- Input shaft of a robot joint: carries the motor's rotor and drives a strain wave gear. 2,000 rpm, up to 3.6 N m.
- Datum: the front bearing's inner face; plus is toward the brake.
- Front bearing 30 × 42 × 7, from −7 to 0. Gear hub, bore 30 with a 3 mm key, from −20 to −7, held by a circlip.
- Rotor, bore 51, from 8 to 31, bonded.
- Rear bearing 25 × 37 × 7, from 35.5 to 42.5, then a 0.3 shim and a circlip.
- Brake washers, bore 25, from 45.2 to 49.1: they must turn with the shaft, with a circlip behind them. Then an encoder ring, bore 25.
- A 15 mm cable tube passes through, turning slowly; its bearing, 15 × 21 × 4, ends flush at 56.5.
- 80 a year.

Nearly everything on this shaft has to run true with the rest, so it is one turned piece, in C45. The torque is small: 3.6 N m puts 240 N on the key.

A 17 mm bore clears the cable tube by 1 mm all round. The bearing seats are 0.01 mm over size, a light press that stops the rings creeping; shoulders take the axial load. The rotor seat is 50.94 mm, leaving 0.03 mm all round for glue, with a shoulder at 8 mm that sets the rotor's position.

The keyway is 3 × 10 and 1.8 deep. For the washers a flat 1 mm deep runs out to the end, so they slide on and are driven without a second key. The end is bored to 21.03 mm for the tube's bearing, which is bonded in. Under the flat that leaves only 1 mm of wall, which carries little.

The model, in build123d:

```python
"""Large rotor shaft. z = 0 is the seam at the joint's output: the brief's datum lies at z = 65, and plus is the same way."""

import math
from dataclasses import dataclass
from functools import cache
from build123d import *

CIRCLIP = {20: (1.2, 19, 2.6, 4), 25: (1.2, 23.9, 3, 4.4), 30: (1.5, 28.6, 3.5, 5)}  # DIN 471: thickness, groove, width, lug
LEAD_IN, EDGE = 0.5, 0.2  # chamfer of spigots and bores, and of short pilots
LOCATE = 0.02
PRESS = 0.01
BOND = 0.06
THIN_SHEET = 1.52
BOARD_T = 1.6
DISC_T = THIN_SHEET
THRUST_T = 1.21
READER_H = 2
KEY_W, KEY_L, KEY_DEEP, WASHER_FLAT = 3, 10, 1.8, 1
BUS_D = 2
SHIM = 0.3  # on the rotor's rear bearing; chosen from 0.1 to 0.5 to leave the shaft 0.05 of end play
LIP = 1.5  # that a rotor bearing's outer ring stands on


@dataclass(frozen=True)
class Plug:
    """A keyed, latching header with its plug. The crimped contacts pass through the cable tubes and click into the plug afterwards."""

    name: str
    size: tuple  # mated: length, width, height
    wires: tuple  # across and up, where each wire enters
    pins: float  # from there to the middle of the header's pins
    holes: tuple = ()  # for heavy pins and pegs: along and across from that middle, diameter
    upright: bool = False


def mega_fit(name, columns, pegs):
    """Side entry, two rows at 5.7 pitch, 23 A a contact; the lower row comes first."""
    across = [5.7 * (k - (columns - 1) / 2) for k in range(columns)]
    return Plug(name, (36, 5.7 * columns + 2.6, 15), tuple((y, z) for z in (4, 9.7) for y in across), 31, (*[(x, y, 1.8) for x in (-2.75, 2.75) for y in across], *[(-10.05, y, 3) for y in pegs]))


TWIN_PLUG = mega_fit("Twin power plug", 2, [0])
TWIN_MOTOR_PLUG = mega_fit("Twin motor plug", 3, [-5.7, 5.7])


@dataclass(frozen=True)
class Rail:
    """The 48 V wires from one board to the next. In a tube or link they and the bus pair lie on a circle."""

    plug: Plug
    wire: float
    circle: float

    bus = property(lambda rail: len(rail.plug.wires))  # its number among the cores
    lanes = property(lambda rail: [at.position for at in round_places(rail.circle, rail.bus + 1)])
    sizes = property(lambda rail: [rail.wire] * rail.bus + [BUS_D])


MAIN_RAIL = Rail(TWIN_PLUG, 2.8, 5.2)


@dataclass(frozen=True)
class Size:
    """One size of joint. z runs from the seam at its output to its cap, x through its side port."""

    name: str
    r: float  # at the seams
    swell: float  # the barrel stands out so much beyond r
    wall: float
    blend: float  # between barrel and port
    port_z: float
    port: float  # from the axis to the port's seam
    top: float
    edge: float  # radius of the cap's edge
    band: float  # width of the seam band's rebate
    screw_edge: float  # from the port's face to its screws
    spigot_r: float
    spigot: float
    seam_screws: tuple  # count, thread, length
    bearing: tuple  # crossed roller bearing: outside, inner ring, width
    bearing_screws: tuple  # circle, count, thread, length
    flange_screws: tuple
    gear: tuple  # strain wave cup set, to the sizes of the CSF-2A series: size, outside, ring width, cup length, pitch circle, boss, boss bore
    carrier: tuple  # the sleeve that joins the circular spline to the output bearing: thickness of its flange, bore
    gear_screws: tuple
    cup_screws: tuple
    motor: tuple  # outside, stack, end winding, stator bore, rotor bore, rim
    front: tuple  # ball bearings: bore, outside, width
    rear: tuple
    tube: tuple  # cable tube: outside, wall
    steady: tuple  # ball bearing between the rotor shaft and the cable tube
    posts: tuple  # standoffs: circle, count, thread, lower, upper; 6.5 or more from the wall, which leaves room for the tap's chuck
    flange_r: float  # of the rear flange and the board
    disc: float  # brake disc, outside
    spring: tuple  # the brake's disc spring: thickness, fitted and free height, newtons
    ring: float  # encoder rings, outside
    ring_angle: float  # of the output ring's set screw
    brake_angle: float
    lead: tuple  # the motor's leads: count, diameter, the radius at which they rise, their hole in the rear flange, width of their bay in the board
    motor_plug: Plug
    rails: tuple  # toward the port and toward the cable tube
    port_power: tuple  # where the leads rise beside the board, and the heading of their plug
    port_bus: tuple  # where its plug stands, and where its lead rises
    tube_power: tuple  # radius and angle at which the leads come down, and the heading of their plug
    tube_bus: tuple  # radius and angle of its plug
    headings: tuple  # of the motor's plug and the brake's
    rated: float
    peak: float
    speed: float

    outer = property(lambda j: j.r + j.swell)
    inner = property(lambda j: j.outer - j.wall)
    rim_z = property(lambda j: j.port_z + j.r + 3)  # at the port
    cup_z = property(lambda j: j.bearing[2] - 3)
    web_z = property(lambda j: j.cup_z + j.gear[3])
    front_z = property(lambda j: j.web_z + 1)
    lip_z = property(lambda j: j.front_z + j.front[2])
    floor_z = property(lambda j: j.lip_z + LIP)
    step_z = property(lambda j: j.bearing[2] + j.carrier[0])  # where the carrier's flange bears on the housing
    spline_z = property(lambda j: j.web_z - j.gear[2])
    groove_z = property(lambda j: j.web_z + j.gear_screws[2] + 0.5)
    deck_z = property(lambda j: j.groove_z + 7.5)
    carrier_d = property(lambda j: j.bearing_screws[0] + 2 * j.bearing_screws[2])
    stack_z = property(lambda j: j.floor_z + 1 + j.motor[2])
    seat_z = property(lambda j: j.stack_z + j.motor[1] + j.motor[2] + 2.5)
    plate_z = property(lambda j: j.seat_z + 2 * j.posts[2] - 3)  # top of the rear flange, and of the brake's first circlip
    clip_t = property(lambda j: CIRCLIP[j.rear[0]][0])
    shim_z = property(lambda j: j.plate_z - j.clip_t - SHIM)
    rear_z = property(lambda j: j.shim_z - j.rear[2])
    thrust = property(lambda j: 1.4 * j.rear[0])  # outside of the brake's washers
    washer_z = property(lambda j: j.plate_z + j.spring[1])
    disc_z = property(lambda j: j.washer_z + THRUST_T)
    clip_z = property(lambda j: j.disc_z + DISC_T + THRUST_T)  # the brake's second circlip
    clamp_z = property(lambda j: j.clip_z + j.clip_t)
    board_z = property(lambda j: j.plate_z + j.posts[3])
    face_z = property(lambda j: j.board_z + BOARD_T)
    shaft_top = property(lambda j: j.board_z - READER_H - 0.5)
    ring_z = property(lambda j: j.board_z + BOARD_T + READER_H + 0.5)
    guard_z = property(lambda j: j.board_z + BOARD_T + j.posts[4])  # cable plate
    hub_z = property(lambda j: j.web_z - 12)  # end of the wave generator's hub
    sleeve_r = property(lambda j: j.motor[0] / 2 + 4.5)
    flat_x = property(lambda j: j.sleeve_r + 2)  # wires pass the rear flange and the board beyond this
    notch = property(lambda j: j.r / 2 + 4)  # width of their way
    lead_hole = property(lambda j: j.lead[3])
    lead_circle = property(lambda j: 1.02 * j.lead[1] / math.sin(math.pi / j.lead[0]))  # of the leads' bundle
    pilot_z = property(lambda j: j.seat_z - 1.5)  # underside of the rear flange
    solenoid_r = property(lambda j: j.disc / 2 + 1.5)


LARGE = Size("Large", r=75, swell=1.5, wall=5, blend=5, port_z=92, port=88.5, top=177, edge=12, band=11, screw_edge=6, spigot_r=70, spigot=14, seam_screws=(12, 4, 10),
             bearing=(140, 96, 18), bearing_screws=(126, 8, 5, 35), flange_screws=(76, 8, 6, 16), gear=(32, 110, 14, 42, 81.28, 52, 26), carrier=(8, 84), gear_screws=(100, 12, 5, 25),
             cup_screws=(40, 8, 8, 20), motor=(85, 23, 5.5, 63, 51, 2.2), front=(30, 42, 7), rear=(25, 37, 7), tube=(15, 1), steady=(15, 21, 4), posts=(126, 6, 4, 15, 25), flange_r=68,
             disc=54, spring=(0.8, 1.15, 1.7, 600), ring=39, ring_angle=175, brake_angle=180, lead=(6, 2, 37, 8, 16), motor_plug=TWIN_MOTOR_PLUG, rails=(MAIN_RAIL, MAIN_RAIL),
             port_power=(56, 0, 125), port_bus=(46, -29, 57, -14), tube_power=(46, 132, 14), tube_bus=(54, -130), headings=(236, 270), rated=137, peak=330, speed=120)


def section(*points):
    """A half section (radius, height) to revolve about z."""
    with BuildSketch(Plane.XZ) as sketch:
        Polygon(*points, align=None)
    return sketch.sketch


def ring(outside, inside, low, high, edge=0.0):
    """The half section of a ring, with its four edges broken by edge."""
    a, b = inside / 2, outside / 2
    if not edge:
        return section((a, low), (b, low), (b, high), (a, high))
    return section((a + edge, low), (b - edge, low), (b, low + edge), (b, high - edge), (b - edge, high), (a + edge, high), (a, high - edge), (a, low + edge))


def round_places(circle, count, z=0.0, start=None):
    """Evenly round the z axis; unless a start is given, the x axis lies between two of them."""
    first = 180 / count if start is None else start
    return [Rot(0, 0, first + 360 * k / count) * Pos(circle / 2, 0, z) for k in range(count)]


def key_place(j):
    return Location(Plane((j.front[0] / 2 - KEY_DEEP, 0, j.hub_z + 2 + KEY_L / 2), x_dir=(0, 0, 1), z_dir=(1, 0, 0)))


@cache
def make_rotor_shaft(j):
    front, rear, seat, bore = (j.front[0] + PRESS) / 2, (j.rear[0] + PRESS) / 2, (j.motor[4] - BOND) / 2, j.tube[0] / 2 + 1
    clip, groove = CIRCLIP[j.front[0]][:2]
    tip, rotor_top = j.hub_z - clip - 2.5, j.stack_z + j.motor[1]
    steady, steady_z = (j.steady[1] + LOCATE + PRESS) / 2, j.shaft_top - j.steady[2]  # the steady bearing is bonded in
    with BuildPart() as shaft:
        revolve(section((bore + 0.3, tip), (front - LEAD_IN, tip), (front, tip + LEAD_IN), (front, j.lip_z), (front + 1.3, j.lip_z), (front + 1.3, j.stack_z - 2),
                        (seat + 1.5, j.stack_z - 2), (seat + 1.5, j.stack_z), (seat, j.stack_z), (seat, rotor_top - LEAD_IN), (seat - LEAD_IN, rotor_top), (rear + 1.1, rotor_top),
                        (rear + 1.1, j.rear_z), (rear, j.rear_z), (rear, j.shaft_top - 0.3), (rear - 0.3, j.shaft_top), (steady + EDGE, j.shaft_top), (steady, j.shaft_top - EDGE),
                        (steady, steady_z), (steady - 0.9, steady_z), (bore, steady_z - 1), (bore, tip + 0.3)), Axis.Z)
        revolve(ring(2 * front + 1, groove, j.hub_z - clip - 0.1, j.hub_z), Axis.Z, mode=Mode.SUBTRACT)
        for low in (j.plate_z - j.clip_t, j.clip_z - 0.1):  # the brake's two circlips
            revolve(ring(2 * rear + 1, CIRCLIP[j.rear[0]][1], low, low + j.clip_t + 0.1), Axis.Z, mode=Mode.SUBTRACT)
        with BuildSketch(Plane(key_place(j))):
            SlotOverall(KEY_L, KEY_W)
        extrude(amount=KEY_W, mode=Mode.SUBTRACT)
        with Locations((j.rear[0] / 2 - WASHER_FLAT, 0, j.washer_z - 0.3)):
            Box(2, j.rear[0], j.shaft_top - j.washer_z + 1, align=(Align.MIN, Align.CENTER, Align.MIN), mode=Mode.SUBTRACT)  # drives the brake's two washers
    return shaft.part


result = make_rotor_shaft(LARGE)
```
